- Lid of a small salt-water cell; a child opens it by hand to change the metal sheet. 50,000 a year.
- Datum: nose of the cell's tray at the lid's seam; x rearward, y across, z up; mm.
- Tray: 32.1 × 39.7, rim at z −0.15. Front ledges, open below at y ±15.15 to ±18.75, underside z −1.3, ending at x 5.0. Sockets 2.2 across at x 23.6, y ±17.4. Rear wall edge at x 30.4, underside z −2.7, free over 5.4 width.
- Metal sheet on wet felt: top at z −0.4 when squeezed 0.2; it needs even pressure.
- Contacts come in from the front to x 5.05, within y ±12.8.
- The cell slides into a sleeve: roof rails at z 2.85, rear end at x 25.6. A notch in its roof widens rearward from x 5.2, to ±5.8 at x 16.1.
- It needs a grip for pulling. Hydrogen must escape.

The lid opens often and without tools, so hooks and latch are moulded into it, in ABS.

It starts at x 5.4, behind the contacts. Two toes reach 1.9 mm forward under the tray's ledges, outside the contacts. The lid swings down on them, and two 2 mm pins locate it.

At the rear a tongue 5 mm wide hooks 0.5 mm under the tray's edge. A thick, short tongue would crack, so slits free it up to z 7.1. That leaves 9.8 mm from root to barb, and about 1.5 × 1.5 × 0.5 / 9.8² = 1.2% strain. The window that lets the mould reach the barb also vents the hydrogen.

Four ribs press the sheet down on the felt. The tray's rim lies 0.15 mm lower than the seam, so the pressure falls on the stack, not on the rim. A hollow fin stands in the sleeve's notch and widens behind the sleeve into a raised deck, which gives fingers a hold.

CAD program (CadQuery, mm):

```python
"""Cell cover. The brief's datum lies at x 27.4, y 0, z 33.9 here."""

import math
import cadquery as cq

WALL = 1.1
DRAFT = 0.6
PLAY = 0.2
GAP = 0.15  # between faces that slide
LEAD = 0.3  # lead-in chamfer
PEG_D = 2.0
PEG_BOSS_D = 3.8
CRADLE_X = (25, 53)
RIDGE_W = 10
ROOF_NOTCH = [(32.6, 0.6), (34.5, 3.8), (43.5, 5.8), (45.5, 8.4), (53, 10)]
CELL_X, CELL_W, CELL_LOW, CELL_SEAM, CELL_TOP, CELL_CORNER = (27.4, 59.5), 39.7, 29.55, 33.9, 36.65, 1.5
CELL_PINS, CELL_PIN_L = [(51, -17.4), (51, 17.4)], 1.8
TOE_Y = (15.5, 18.4)
TOE_Z = (31.4, 32.6)
TOE_L = 1.9
LATCH_W, LATCH_SLIT, LATCH_ROOT, LATCH_Z, LATCH_BARB, LATCH_WINDOW = 5, 1.1, 41, 31.2, 0.5, 1.8
LATCH_X = CELL_X[1] - 1.7
CELL_RIBS = (-12.4, -8.4, -4.2, 0, 4.2, 8.4, 12.4)
CATHODE_Z, CATHODE_T, SEPARATOR_T, SEPARATOR_SQUEEZE, ANODE_T = 31.6, 0.6, 1, 0.2, 0.5
ANODE_Z = CATHODE_Z + CATHODE_T + SEPARATOR_T - SEPARATOR_SQUEEZE
COVER_X = 32.8
FIN_TOP, FIN_NOSE_Z, DECK_TIP_Z, DECK_DIP_Z, DECK_Y = 43, 41.4, 42.2, 40.8, 19.2


def mirrored(half):
    """A whole outline from the half that lies above its first axis."""
    return [(u, -v) for u, v in half] + half[::-1]


def cell_block(inset, top):
    outline = (
        cq.Sketch()
        .rect(CELL_X[1] - COVER_X - 2 * inset, CELL_W - 2 * inset)
        .vertices()
        .fillet(CELL_CORNER - inset)
    )
    return (
        cq.Workplane("XY", origin=((COVER_X + CELL_X[1]) / 2, 0, CELL_SEAM))
        .placeSketch(outline)
        .extrude(top - CELL_SEAM, taper=2 * DRAFT)
    )


def cover_crest(inset):
    """The fin that stands in the sleeve's notch, and the swept deck behind the sleeve."""
    clear, rear, deck = 0.4 + inset, CELL_X[1] - 0.1 - inset, CRADLE_X[1] + 0.4 + inset
    foot = CELL_TOP - WALL

    dip = [
        (RIDGE_W * 0.7, DECK_DIP_Z - inset),
        (RIDGE_W + 1, DECK_TIP_Z - 0.3 - inset),
        (CELL_W / 2, DECK_TIP_Z - inset),
        (CELL_W / 2, FIN_TOP + 2 - inset),
    ]
    above_deck = (
        cq.Workplane("YZ", origin=(deck - 1, 0, 0))
        .polyline(dip + [(-y, z) for y, z in dip[::-1]])
        .close()
        .extrude(rear - deck + 2)
    )
    wings = (
        cq.Workplane("XY", origin=((deck + rear) / 2, 0, foot))
        .rect(rear - deck, 2 * (DECK_Y - inset))
        .extrude(FIN_TOP - foot, taper=1)
        .cut(above_deck)
    )

    (nose, _), (x1, y1), (x2, y2) = ROOF_NOTCH[:3]
    fin = [
        (nose + 0.6 + clear, 1.4 - inset * 0.6),
        (x1 + clear, y1 - clear),
        (x2, y2 - clear),
        (rear, y2 - clear + 0.4),
    ]
    above_nose = (
        cq.Workplane("XZ", origin=(0, RIDGE_W, 0))
        .polyline([
            (nose, FIN_NOSE_Z - inset),
            (deck - 4, FIN_TOP - inset),
            (deck - 4, FIN_TOP + 1),
            (nose, FIN_TOP + 1),
        ])
        .close()
        .extrude(2 * RIDGE_W)
    )
    return (
        cq.Workplane("XY", origin=(0, 0, foot))
        .polyline(mirrored(fin))
        .close()
        .extrude(FIN_TOP - inset - foot, taper=1)
        .cut(above_nose)
        .union(wings)
    )


def latch_window():
    # Lets the mould reach the latch's barb from above, and vents the cell's hydrogen
    face, top = LATCH_X + GAP, FIN_TOP + WALL
    return (
        cq.Workplane("XZ", origin=(0, LATCH_W / 2, 0))
        .polyline([
            (face - LATCH_WINDOW, LATCH_Z),
            (face, LATCH_Z),
            (face + GAP, top),
            (face - LATCH_WINDOW - GAP, top),
        ])
        .close()
        .extrude(LATCH_W)
    )


def make_cell_cover():
    """Its ribs press the anode on the wet separator. Two toes hook in at the front; a tongue of the rear wall latches, and a fingernail frees it with 3 N."""
    ceiling = CELL_TOP - WALL
    cover = (
        cell_block(0, CELL_TOP)
        .faces(">Z")
        .edges()
        .chamfer(LEAD)
        .union(cover_crest(0))
        .cut(cell_block(WALL, ceiling))
        .cut(cover_crest(WALL))
    )

    deck = CRADLE_X[1] + 0.4 + WALL
    rib_front, rib_low = COVER_X + 0.5, ANODE_Z + ANODE_T
    ribs = (
        cq.Workplane("XY", origin=((rib_front + deck) / 2, 0, rib_low))
        .pushPoints([(0, way * y) for way in (-1, 1) for y in CELL_RIBS[-2:]])
        .rect(deck - rib_front, WALL)
        .extrude(ceiling - rib_low)
    )
    cover = cover.union(ribs)

    boss_tip = PEG_BOSS_D / 2 - (ceiling - CELL_SEAM) * math.tan(math.radians(3 * DRAFT))
    pin_end = CELL_SEAM - CELL_PIN_L
    pin = (
        cq.Workplane("XZ")
        .polyline([
            (0, ceiling),
            (PEG_BOSS_D / 2, ceiling),
            (boss_tip, CELL_SEAM),
            (PEG_D / 2, CELL_SEAM),
            (PEG_D / 2, pin_end + LEAD),
            (PEG_D / 2 - LEAD, pin_end),
            (0, pin_end),
        ])
        .close()
        .revolve(360, (0, 0, 0), (0, 1, 0))
    )
    for x, y in CELL_PINS:
        cover = cover.union(pin.translate((x, y, 0)))

    (sole, instep), heel, tip = TOE_Z, COVER_X + WALL, COVER_X - TOE_L
    toe = [
        (heel, CELL_SEAM),
        (heel - 0.1, sole),
        (tip, sole),
        (tip, instep - LEAD),
        (tip + LEAD, instep),
        (COVER_X, instep),
        (COVER_X, CELL_SEAM),
    ]
    for y in (-TOE_Y[0], TOE_Y[1]):
        cover = cover.union(
            cq.Workplane("XZ", origin=(0, y, 0)).polyline(toe).close().extrude(TOE_Y[1] - TOE_Y[0])
        )

    back, face, barb, end = CELL_X[1], LATCH_X + GAP, LATCH_X - LATCH_BARB, CELL_LOW + PLAY
    tongue = (
        cq.Workplane("XZ", origin=(0, LATCH_W / 2, 0))
        .polyline([
            (back - WALL / 2, FIN_TOP - WALL / 2),
            (back - WALL / 2, CELL_SEAM),
            (back, CELL_SEAM),
            (back - 0.1, end),
            (face, end),
            (barb, LATCH_Z - LEAD),
            (barb, LATCH_Z),
            (face, LATCH_Z),
            (face, FIN_TOP - WALL / 2),
        ])
        .close()
        .extrude(LATCH_W)
    )
    slit_in, slit_out = LATCH_W / 2 - 0.1, LATCH_W / 2 + LATCH_SLIT
    slit_y = (slit_in + slit_out) / 2
    slits = (
        cq.Workplane("XY", origin=((barb + back + LEAD) / 2, 0, CELL_SEAM))
        .pushPoints([(0, -slit_y), (0, slit_y)])
        .rect(back + LEAD - barb, slit_out - slit_in)
        .extrude(LATCH_ROOT - CELL_SEAM, taper=DRAFT)
    )
    return cover.union(tongue).cut(latch_window()).cut(slits)


result = make_cell_cover()
```
